This fitting joins a 29 mm fuse tube to a folding joint and its latch. Datum is the tube's axis at the joint pin's level, x away from the insulator, z up the tube, joint straight.

- Joint: 7.9 mm pin at x = −25, between cheeks 28 mm apart. The joint folds 20°. Folded, the cheeks' stop face lies at x = −19.05, z = 4 to 11.5, outside y = ±14.
- Latch: a second 7.9 mm pin at x = −62.6, z = −26.6 must stop the joint when straight. Two 8 mm rollers at y = ±10.2 to ±13.8 circle that pin at 12.5 mm radius. Holding, they stand 52° below the +x direction; they release by swinging 60° further down and back.
- A lever fills y = ±10 between the rollers.

The rollers hold up to 330 N together, and that load must not turn them. Two opposite 4 mm pins lock the tube at z = 0. Outdoors, 20,000 a year.

The latch must carry 330 N without pushing its rollers round. I give the part two hooks whose noses are arcs about the second pin. The rollers' force then points at that pin and has no lever to turn them. The inside of each nose seats on the pin and stops the straight joint.

The form suits investment casting in aluminium bronze, with bore and pin holes machined. A roller track 8.4 mm wide leaves 0.2 mm each side.

The hooks are 3.3 mm thick and 20.8 mm apart, which clears the lever. At their waist, about 10 mm before the boss round the joint pin, they are 11.8 mm deep. Each carries 165 N with a 28 mm lever there, so 4.6 Nm on 77 mm³ is about 60 MPa.

The sleeve is 32.5 mm long with a 29.1 mm bore, leaving room for adhesive, and a wall of about 3 mm. Round bosses thicken it at the two locking pins. The joint lug is 27.4 mm wide, and a ledge at x = −19 meets the cheeks when folded.

The part in CadQuery (millimetres):

```python
"""Lower ferrule.

The toggle is the folding joint; the flipper is the lever between the rollers, and turns on the second pin.
FLIPPER_PIN and TOGGLE_PIN are measured in the cheeks' own frame; on_latch() brings them to the tube's datum.
"""

import math

import cadquery as cq

GAP = 28
CHEEK_W = 35
FLIPPER_PIN = (62, -47)
TOGGLE_PIN = (108, -50)
PIN_HOLE = 8
LEAN, FOLD, TUBE_OFFSET = 19, 20, 25
FERRULE_BORE = 29.1
FERRULE_R, COLLAR_R, LOWER_FOOT, LOWER_TOP = 17.5, 18.5, -15.5, 17
PIN_SEAT = 19
FOLD_STOP_X = -19  # the folded toggle's stop
LATCHED = 10
ROLLER_ARM = 12.5
ROLLER_TURN = 62
ROLLER_D = 8
HOOK = [(0, -1), (4.9, -9), (12, -6), (15.5, 0, 8), (17, 9.5, 6), (42, 16), (36, 34), (21, 22.5, 15), (2, 17, 9), (4.8, 0)]  # with the toggle straight
HOOK_PLAY = 0.2
HOOK_T = 3.3


def profile(*corners):
    """A sketch through corners (x, z), or (x, z, radius)."""
    points = [c[:2] for c in corners]
    sketch = cq.Sketch().polygon(points + points[:1])
    for x, z, radius in (c for c in corners if len(c) == 3):
        sketch = sketch.reset().vertices(cq.selectors.NearestToPointSelector((x, z, 0))).fillet(radius)
    return sketch.reset()


def across(sketch, width):
    """Extrudes a side profile evenly about the middle plane."""
    return cq.Workplane("XZ").placeSketch(sketch).extrude(width / 2, both=True)


def boss(point, d, width):
    """A cylinder across the middle plane at point (x, z)."""
    return cq.Workplane("XZ").moveTo(*point).circle(d / 2).extrude(width / 2, both=True)


def polar(radius, angle):
    return radius * math.cos(math.radians(angle)), radius * math.sin(math.radians(angle))


def on_latch():
    """The flipper's pin, on the straight holder."""
    turn = math.radians(LEAN + FOLD)
    dx, dz = FLIPPER_PIN[0] - TOGGLE_PIN[0], FLIPPER_PIN[1] - TOGGLE_PIN[1]
    return (
        dx * math.cos(turn) - dz * math.sin(turn) - TUBE_OFFSET,
        0,
        dx * math.sin(turn) + dz * math.cos(turn),
    )


def hook_gap():
    return (
        cq.Workplane("XY")
        .box(100, GAP - 0.6 - 2 * HOOK_T, 100, centered=(False, True, True))
        .translate((-TUBE_OFFSET - 100, 0, 0))
    )


def roller_track():
    """The arc-shaped slot that the roller runs in, about the flipper's pin."""
    start, end = -120, FOLD - LATCHED - ROLLER_TURN + 2
    middle = (start + end) / 2
    inner = ROLLER_ARM - ROLLER_D / 2 - HOOK_PLAY
    outer = ROLLER_ARM + ROLLER_D / 2 + HOOK_PLAY
    return (
        cq.Workplane("XZ")
        .moveTo(*polar(outer, start))
        .threePointArc(polar(outer, middle), polar(outer, end))
        .tangentArcPoint(polar(inner, end), relative=False)
        .threePointArc(polar(inner, middle), polar(inner, start))
        .tangentArcPoint(polar(outer, start), relative=False)
        .close()
        .extrude(GAP / 2, both=True)
    )


def make_lower_ferrule():
    # its nose is round about the flipper's pin, so the toggle's load doesn't turn the rollers
    hook = (
        across(profile(*HOOK), GAP - 0.6)
        .cut(roller_track())
        .cut(boss((0, 0), PIN_HOLE, GAP))  # this seat on the flipper's pin stops the straight toggle
        .edges("|Y")
        .edges("<Z")
        .fillet(0.8)
        .translate(on_latch())
        .cut(hook_gap())
    )
    tube = (
        cq.Workplane("XZ")
        .placeSketch(profile((0, LOWER_FOOT), (COLLAR_R, LOWER_FOOT, 1), (COLLAR_R, -10, 0.5), (FERRULE_R, -9), (FERRULE_R, 7.5), (COLLAR_R, 8.5, 0.5), (COLLAR_R, LOWER_TOP, 1.5), (0, LOWER_TOP)))
        .revolve(360, (0, 0), (0, 1))
    )
    bore = (
        cq.Workplane("XY", origin=(0, 0, LOWER_FOOT))
        .circle(FERRULE_BORE / 2)
        .extrude(LOWER_TOP - LOWER_FOOT)
    )
    return (
        hook.union(tube)
        .union(across(profile((-TUBE_OFFSET, 8), (-15, 12), (-10, 12), (-10, -14), (-19, -14, 2), (-TUBE_OFFSET, -8)), GAP - 0.6))  # lug
        .union(boss((-TUBE_OFFSET, 0), 16, GAP - 0.6))
        .union(across(profile((FOLD_STOP_X, 8, 0.5), (-5, 8), (-5, 13), (FOLD_STOP_X, 13, 1)), CHEEK_W))
        .union(across(profile((15.5, -8), (21.5, -8, 1), (21.5, -15), (20.5, -16), (20.5, -23, 2), (15.5, -23, 2)), 10))  # lug
        .union(boss((18, -19.5), 4, 12))
        .union(boss((0, 0), 10, 2 * PIN_SEAT))
        .cut(bore)
        .cut(boss((-TUBE_OFFSET, 0), PIN_HOLE, GAP + 1))
        .cut(boss((0, 0), 4, 2 * PIN_SEAT + 1))
    )


result = make_lower_ferrule()
```
